- Job: close the cuff of a powered rehabilitation glove round the wrist. The wearer does it with the other hand.
- The cuff is 76 x 44 mm outside with 15 mm corners. Datum: its middle, x across the wrist, y along the arm toward the hand.
- On the palm side the cuff has a 2 mm slit at x = 12.
- The strap is sewn to the cuff on the back of the hand, at x = 6.
- A hook pad of 28 x 14 mm, centred at x = -3.5 on the palm side, is sewn to the strap and grips the cuff's cloth.
- A second strap begins at y = 16.
- Pull: about 20 N, when all five fingers push back together.
- 20,000 a year.

The strap has to cross the slit and give the hook pad a full seat beyond it. Its free end therefore stops at x = -20, just past the pad's edge at -17.5. From the seam, round the side nearer the slit, that takes about 124 mm of strap.

The sewn end is on the back of the hand at x = 3, which is 3 mm past the seam, so the whole strap is about 127 mm long. A strap that went almost once round the cuff would have 95 mm beyond the seam, round the far side to the palm, that is held by nothing and can catch.

It is 26 mm wide. That leaves 6 mm of cloth on each side of the pad, and 3 mm to the next strap. In 2 mm neoprene the section is 52 mm², so 20 N gives 0.4 MPa.

The free end is a half circle of 13 mm radius, which has no corner to catch or peel and still holds the pad. The other end is square. The strap is cut flat on a steel-rule die and sewn on flat. Neoprene springs back from a form, so the strap takes its part of the cuff's outline of 76 x 44 mm only when it is closed round the wrist, as the program shows it.

CAD program (CadQuery, mm):

```python
"""Wrist strap."""

import cadquery as cq

CLOTH_T = 2
CUFF_W, CUFF_H, CUFF_R = 76, 44, 15
STRAP_W, STRAP_END, SEWN_END = 26, -20, 3  # x of the free end on the palm, and of the sewn one on the back of the hand


def loop(width, height, radius, thickness, length):
    """A cloth sleeve about y."""
    inside = (
        cq.Workplane("XY")
        .box(width - 2 * thickness, length, height - 2 * thickness)
        .edges("|Y")
        .fillet(radius - thickness)
    )
    return cq.Workplane("XY").box(width, length, height).edges("|Y").fillet(radius).cut(inside)


strap = loop(CUFF_W + 2 * CLOTH_T, CUFF_H + 2 * CLOTH_T, CUFF_R + CLOTH_T, CLOTH_T, STRAP_W)

# the free end is round, and nothing runs round the far side
round_x = STRAP_END + STRAP_W / 2
free_end = (
    cq.Workplane("XY")
    .moveTo(round_x, STRAP_W)
    .lineTo(round_x - CUFF_W, STRAP_W)
    .lineTo(round_x - CUFF_W, -STRAP_W)
    .lineTo(round_x, -STRAP_W)
    .lineTo(round_x, -STRAP_W / 2)
    .threePointArc((STRAP_END, 0), (round_x, STRAP_W / 2))
    .close()
    .extrude(CUFF_H, both=True)
)

# the sewn end is square, just past its seam
sewn_end = (
    cq.Workplane("XY")
    .box(CUFF_W, 2 * STRAP_W, CUFF_H, centered=(False, True, False))
    .translate((SEWN_END - CUFF_W, 0, 0))
)

result = strap.cut(free_end).cut(sewn_end)
```
